Design the driven gear of the first stage in a robot's forearm drive. It is screwed to the input of a hollow reducer and is turned by a motor pinion.

Datum: the reducer's input face.

- Pinion: module 1, 18 teeth, 20° pressure angle, 33 mm from the axis.
- Step-down of 48 to 18.
- Backlash 0.12 mm, shared equally with the pinion.
- Reducer's input: pilot 30 mm across, standing out 1.5 mm; four M3 threads on a 35.5 mm circle.
- A 23 mm tube runs through the middle at another speed and mustn't be touched.
- 12 mm from the input face to the wall behind, screw heads included.
- Up to 2 N m, at about 1,900 rpm, in grease.

The pinion and centre distance leave 48 teeth of module 1, 50 mm over the tips. At 2 N m the teeth carry 2 / 0.024 = 83 N, which is light for a face of 8 mm. Heat-treated 42CrMo4 is chosen for wear, and can still be turned and hobbed.

The width is set by the gap: 8 mm of gear and 3 mm of M3 heads leave 1 mm to the wall. A 30 mm recess, 2 mm deep, centres the gear on the reducer's pilot, so the screws don't have to. The 26 mm bore clears the tube by 1.5 mm all round. Between the screw holes and the tooth roots 3.3 mm of steel remains. Each tooth is thinned by 0.06 mm, this gear's half of the backlash.

CAD program (build123d, mm):

```python
"""Roll gear. The reducer's input face lies at z = 8, and the screws' heads bear on the face at z = 0."""

import math
from collections import namedtuple
from build123d import *

PX = (1, 0, 0)
PY = (0, 1, 0)
PZ = (0, 0, 1)
NZ = (0, 0, -1)
LEAD_IN = 0.5
PITCH = {3: 0.5, 4: 0.7, 5: 0.8, 6: 1, 8: 1.25, 10: 1.5, 12: 1.75, 16: 2}
TAP_DRILL = {3: 2.5, 4: 3.3, 5: 4.2, 6: 5, 8: 6.8, 10: 8.5, 12: 10.2}
CLEAR = {3: 3.4, 4: 4.5, 5: 5.5, 6: 6.6, 8: 9, 10: 11, 12: 13.5, 16: 18}
Cut = namedtuple("Cut", "kind way spots size depth")


def facing(origin, way):
    """The plane at origin that looks along way."""
    way = Vector(way)
    across = Vector(PY if abs(way.X) > 0.9 else PX)
    return Plane(origin, across - way * across.dot(way), way)


def ring(centre, way, circle, count, start=0):
    turns = [math.radians(start + 360 * k / count) for k in range(count)]
    return [tuple(facing(centre, way).from_local_coords((circle / 2 * math.cos(t), circle / 2 * math.sin(t)))) for t in turns]


def polar(radius, angle, z=0):
    return (radius * math.cos(math.radians(angle)), radius * math.sin(math.radians(angle)), z)


def cutter(kind, size, depth):
    """What one feature takes out, below z = 0 (stock: above it)."""
    if kind == "face":
        return prism(box(-size[0] / 2, size[0] / 2, -size[1] / 2, size[1] / 2), 0, depth)
    if kind == "pocket":
        return prism(box(-size[0] / 2, size[0] / 2, -size[1] / 2, size[1] / 2, size[2]), 0, -depth)
    if kind in ("spigot", "groove"):
        return Solid.revolve(Plane.XZ * Face(outline(box(size[0] / 2, size[1] / 2, -depth, 1))), 360, Axis.Z)
    r, floor = size / 2, depth if kind == "skim" else -depth
    wall = [(r + LEAD_IN, 0), (r, -LEAD_IN), (r, floor)] if kind == "seat" else [(r, 0), (r, floor)]
    if kind == "lead":
        wall[0] = (r + depth * math.tan(math.radians(30)), 0)
    if kind == "tap":
        wall += [(TAP_DRILL[size] / 2, floor), (TAP_DRILL[size] / 2, floor - 2 * PITCH[size])]
    return Solid.revolve(Plane.XZ * Face(Wire.make_polygon([(0, 0), *wall, (0, wall[-1][1])])), 360, Axis.Z)


def machine(cuts):
    """Takes the listed features out of the part that is being built."""
    for kinds in (("face", "skim", "pocket"), ("spigot", "seat", "bore"), ("groove", "ease", "lead", "spot", "drill", "ream", "tap", "nut"), ("undercut",)):
        if tools := [facing(s, c.way).location * cutter(c.kind, c.size, c.depth) for c in cuts if c.kind in kinds for s in c.spots]:
            add(tools, mode=Mode.SUBTRACT)


def outline(corners, inset=0.0, z=0.0):
    """A closed wire through corners (x, y, radius), listed anticlockwise, moved in by inset."""
    points, runs = [Vector(c[0], c[1], z) for c in corners], []
    for k, (point, corner) in enumerate(zip(points, corners)):
        a, b = (point - points[k - 1]).normalized(), (points[(k + 1) % len(points)] - point).normalized()
        turn = math.atan2(a.cross(b).Z, a.dot(b))
        inward = Vector(PZ).cross(a + b).normalized()
        point += inward * (inset / math.cos(turn / 2))
        if len(corner) < 3 or not corner[2]:
            runs.append([point])
            continue
        radius = max(corner[2] - math.copysign(1, turn) * inset, 0.5)
        reach = radius * abs(math.tan(turn / 2))
        runs.append([point - a * reach, point + inward * math.copysign(radius / math.cos(turn / 2) - radius, turn), point + b * reach])
    edges = []
    for before, run in zip(runs[-1:] + runs, runs):
        edges += [Edge.make_line(before[-1], run[0])] + ([Edge.make_three_point_arc(*run)] if len(run) > 1 else [])
    return Wire(edges)


def box(x0, x1, y0, y1, radius=0):
    return [(x0, y0, radius), (x1, y0, radius), (x1, y1, radius), (x0, y1, radius)]


def prism(corners, z0, z1):
    return Solid.extrude(Face(outline(corners, z=z0)), (0, 0, z1 - z0))


Round = namedtuple("Round", "start outside inside edge", defaults=((), LEAD_IN))


def stepped(shape, inside=False):
    """Points (radius, z) along the outside or the inside, with a chamfer on each corner that stands out."""
    steps, sign = (shape.inside or [(0, shape.outside[-1][1])], -1) if inside else (shape.outside, 1)
    points, z0 = [], shape.start
    for k, (d, z1) in enumerate(steps):
        rises = (sign * (d - steps[j][0]) / 2 if 0 <= j < len(steps) else math.inf for j in (k - 1, k + 1))
        first, last = (rise if shape.edge and rise < 0.55 else min(shape.edge, rise / 2) for rise in rises)
        points += [(d / 2 - sign * first, z0), (d / 2, z0 + first)] if d and first > 0 else [(d / 2, z0)]
        points += [(d / 2, z1 - last), (d / 2 - sign * last, z1)] if d and last > 0 else [(d / 2, z1)]
        z0 = z1
    return [p for p, before in zip(points, [(-1, 0)] + points) if math.dist(p, before) > 1e-6]


def half_section(shape):
    return Plane.XZ * Face(Wire.make_polygon(stepped(shape) + stepped(shape, True)[::-1]))


GEAR_MODULE = 1
GEAR_TEETH = 48
BACKLASH = 0.06
GEAR_CIRCLE = 35.5
GEAR_WIDTH = 8
ROLL_GEAR = Round(0, [(GEAR_MODULE * (GEAR_TEETH + 2), GEAR_WIDTH)], [(26, GEAR_WIDTH - 2), (30, GEAR_WIDTH)], 0.3)
ROLL_GEAR_CUTS = [Cut("drill", NZ, ring((0, 0, 0), NZ, GEAR_CIRCLE, 4), CLEAR[3], GEAR_WIDTH)]


def gear_face(teeth):
    """An involute spur gear's outline, with a tooth on +x."""
    pitch, angle = GEAR_MODULE * teeth / 2, math.radians(20)
    base, root, tip = pitch * math.cos(angle), pitch - 1.25 * GEAR_MODULE, pitch + 1.1 * GEAR_MODULE
    start = max(base, root)

    def half(radius):
        roll = math.acos(min(base / radius, 1))
        return math.degrees((math.pi * GEAR_MODULE / 2 - BACKLASH) / (2 * pitch) + math.tan(angle) - angle - math.tan(roll) + roll)

    edges = []
    for middle in (360 * k / teeth for k in range(teeth)):
        for side in (-1, 1):
            edges.append(Edge.make_three_point_arc(*[polar(r, middle + side * half(r)) for r in (start, (start + tip) / 2, tip)]))
            if root < base:
                edges.append(Edge.make_line(polar(root, middle + side * half(root)), polar(base, middle + side * half(base))))
        edges.append(Edge.make_line(polar(tip, middle - half(tip)), polar(tip, middle + half(tip))))
        edges.append(Edge.make_three_point_arc(polar(root, middle + half(root)), polar(root, middle + 180 / teeth), polar(root, middle + 360 / teeth - half(root))))
    return Face(Wire(edges))


with BuildPart() as gear:
    revolve(half_section(ROLL_GEAR), Axis.Z)
    extrude(gear_face(GEAR_TEETH), GEAR_WIDTH, PZ, mode=Mode.INTERSECT)
    machine(ROLL_GEAR_CUTS)

result = gear.part
```
